Motors inside the arm's tubes need their leads brought out. This piece makes a flat seat on the round tube for the connector, and anchors the cable outside.

- Tube: 30 mm outside, 1 mm wall, aluminium, with a 6.2 mm hole in its side. Measure from that hole.
- Connector: 6 mm body, 3 mm deep behind a flange 16 x 8 mm, with two M2 screws 12 mm apart along the tube.
- An angled plug sends a 4 mm cable along the tube. A clip with a 6 mm band and one M2 screw, 5.5 mm beside its loop, must hold that cable beyond the plug.
- The tube's wall should have no further holes.
- Vacuum, -100 to 60 °C, launch vibration.
- Six a year.

Screws in a 1 mm wall would hold by two threads and weaken the tube. The saddle is therefore bonded on, and takes all three M2 threads itself.

It is a block 46.5 mm long and 12 mm wide, milled from 6061-T6 so that it expands with the tube. Its underside is hollowed to a 15.1 mm radius, which leaves 0.1 mm for the adhesive. The flat top is 19 mm from the tube's axis, so the metal is 3.9 mm thick in the middle.

A 6.2 mm hole continues the tube's own, and a pin through both places the saddle while it is bonded. The connector's threads lie 6 mm to either side.

The block reaches only 9.5 mm behind the hole, but 37 mm ahead of it, to carry the clip. The clip's screw is 33 mm along and 3 mm off the middle, which brings its loop back to within 2.5 mm of the middle.

CAD program (build123d, mm):

```python
"""Lead saddle. Bonded over a tube's lead hole, it strengthens the wall there, and carries the motor's socket and the clip for its cable. The tube runs along x; the origin lies on the flat top, over the middle of the hole."""

from functools import cache
from math import cos, radians, sin
from build123d import *

PITCH = {2: 0.4, 2.5: 0.45, 3: 0.5, 4: 0.7, 5: 0.8}
TAP_DRILL = {2: 1.6, 2.5: 2.05, 3: 2.5, 4: 3.3, 5: 4.2}
TUBE_D = 30
GLUE_GAP = 0.1
LEAD_HOLE = 6.2
LEAD_SCREWS = 12
LEAD_SADDLE, LEAD_SEAT, LEAD_CLIP_AT = (-9.5, 37, 12), 19, (33, 3)  # from, to, width; its top, from the tube's axis; the clip's screw
DOWN = (Align.CENTER, Align.CENTER, Align.MAX)


def polar(r, angle):
    return r * cos(radians(angle)), r * sin(radians(angle))


def circle_of(pcd, count, start=0):
    return [polar(pcd / 2, start + k * 360 / count) for k in range(count)]


def drill_depth(d, depth):
    return depth + 2.5 * PITCH[d]


@cache
def tapped(d, depth):
    """The room of a blind tapped hole that goes down from z = 0."""
    with BuildPart() as room:
        Cylinder(d / 2, depth, align=DOWN)
        Cylinder(TAP_DRILL[d] / 2, drill_depth(d, depth), align=DOWN)
    return room.part


@cache
def bored(d, depth, lead_in=0):
    """The room of a plain hole that goes down from z = 0."""
    with BuildPart() as room:
        Cylinder(d / 2, depth, align=DOWN)
        if lead_in:
            Cone(d / 2, d / 2 + lead_in, lead_in, align=DOWN)
    return room.part


LEAD_HOLES = circle_of(LEAD_SCREWS, 2)


@cache
def socket_holes(wall, tap=None):
    """The room for a lead's socket and its two screws; their holes go through the wall, or are tapped so deep."""
    with BuildPart() as room:
        add(bored(LEAD_HOLE, wall))
        with Locations(LEAD_HOLES):
            add(tapped(2, tap) if tap else bored(2, wall))
    return room.part


start, end, width = LEAD_SADDLE
with BuildPart() as saddle:
    with BuildSketch():
        with Locations(((start + end) / 2, 0)):
            RectangleRounded(end - start, width, 2)
    extrude(amount=-LEAD_SEAT / 2)
    with Locations((0, 0, -LEAD_SEAT)):
        Cylinder(TUBE_D / 2 + GLUE_GAP, 3 * end, rotation=(0, 90, 0), mode=Mode.SUBTRACT)
    add(socket_holes(LEAD_SEAT / 2), mode=Mode.SUBTRACT)
    with Locations(LEAD_CLIP_AT):
        Hole(2 / 2)

result = saddle.part
```
